Two identical fingers of a prosthetic hand swing together about one shaft and press objects against a thumb. We need 800 a year.

Measured from the pivot, x away from the thumb and z toward the tip:
- Pivot bush: 7.04 mm across, pressed in at (0, 0).
- Driving bolt: 2.98 mm shank at (-5.39, 11.06), with a 6 mm washer on the outside.
- A steel part is clamped against the inner face, radius 5.6 round the pivot and 3.5 round the bolt.
- The pad must meet the thumb at about (-42, 62). Nothing may stand more than 80 mm above the pivot.
- Load on one finger: 90 N across the pad in a full grip, 230 N when the hand is forced open, or 49 N sideways from a carried load.
- Sweat under a glove; the hand must be light.

The sideways load sets the thickness. Just above the bolt the blade is 9.9 mm wide. There, 49 N at 59 mm bends a 3.5 mm plate with 2,890 N mm / 20.2 mm³ = 143 MPa. At 2.5 mm it would be 280 MPa, and the tip would give nearly three times as much. Forcing the hand open puts about 230 MPa on the same place, edgewise. Both are well within 7075-T6, which is light and anodises against sweat.

The blade is one flat outline milled from plate, with no die to pay for. It leans toward the thumb in two bends, with radii of 5 to 8 mm along the gripping side, and ends 67.5 mm above the pivot. The edges have 0.3 mm chamfers, so they don't cut the glove.

Both holes are reamed, 7.0 mm for the press fit and 3.0 mm for the bolt, with lead-ins at both faces.

The model, in FreeCAD:

```python
"""Finger. The pivot is the origin; x points away from the thumb, y toward the tip (the brief's z), and z runs through the thickness."""

import FreeCAD as App
import Part
from FreeCAD import Vector
from math import cos, radians, sin, tan


def polar(radius, angle):
    return (radius * cos(radians(angle)), radius * sin(radians(angle)))


EDGE = 0.3  # chamfers along the outline
FINE = 0.15  # lead-ins of the holes
M3 = 3
FINGER_CRANK, FINGER_CRANK_ANGLE = 12.3, 116
BOLT_SPOT = polar(FINGER_CRANK, FINGER_CRANK_ANGLE)
DIGIT_T = 3.5
FINGER_CORNERS = [(6.8, -5.3, 4.5), (-4.3, 38.8, 6), (-23.5, 58, 6), (-44.5, 68.3, 0.8), (-42.3, 62.2, 5),
                  (-26.3, 52, 8), (-13.1, 34.8, 8), (-9, 17, 3), (-9.7, 13.9, 3), (-4.2, -8, 4.5)]
BUSH_SLEEVE = 7


def rounded_outline(corners):
    """A face of corners (x, y, radius)."""
    points = [Vector(x, y, 0) for x, y, radius in corners]
    arcs = []
    for k, (x, y, radius) in enumerate(corners):
        corner = points[k]
        back = (points[k - 1] - corner).normalize()
        ahead = (points[(k + 1) % len(points)] - corner).normalize()
        half = back.getAngle(ahead) / 2
        setback = radius / tan(half)
        middle = corner + (back + ahead).normalize() * (radius / sin(half) - radius)
        arcs.append(Part.Arc(corner + back * setback, middle, corner + ahead * setback))
    edges = []
    for k, arc in enumerate(arcs):
        edges.append(Part.LineSegment(arcs[k - 1].EndPoint, arc.StartPoint).toShape())
        edges.append(arc.toShape())
    return Part.Face(Part.Wire(edges))


def bore_through(spot, diameter, bottom, top, edge=FINE):
    """The cutter of a reamed hole with a lead-in at both ends."""
    r = diameter / 2
    x, y = spot
    lower = Part.makeCone(r + edge, r, edge, Vector(x, y, bottom))
    bore = Part.makeCylinder(r, top - bottom - 2 * edge, Vector(x, y, bottom + edge))
    upper = Part.makeCone(r, r + edge, edge, Vector(x, y, top - edge))
    return bore.multiFuse([lower, upper])


def flat_edges(part):
    """The outer edges of a flat piece's two faces."""
    return [e for e in part.Edges if e.BoundBox.ZLength < EDGE]


finger = rounded_outline(FINGER_CORNERS).extrude(Vector(0, 0, DIGIT_T))
finger = finger.makeChamfer(EDGE, flat_edges(finger))
finger = finger.cut([bore_through((0, 0), BUSH_SLEEVE, 0, DIGIT_T), bore_through(BOLT_SPOT, M3, 0, DIGIT_T)])

result = finger
Part.show(result)
```
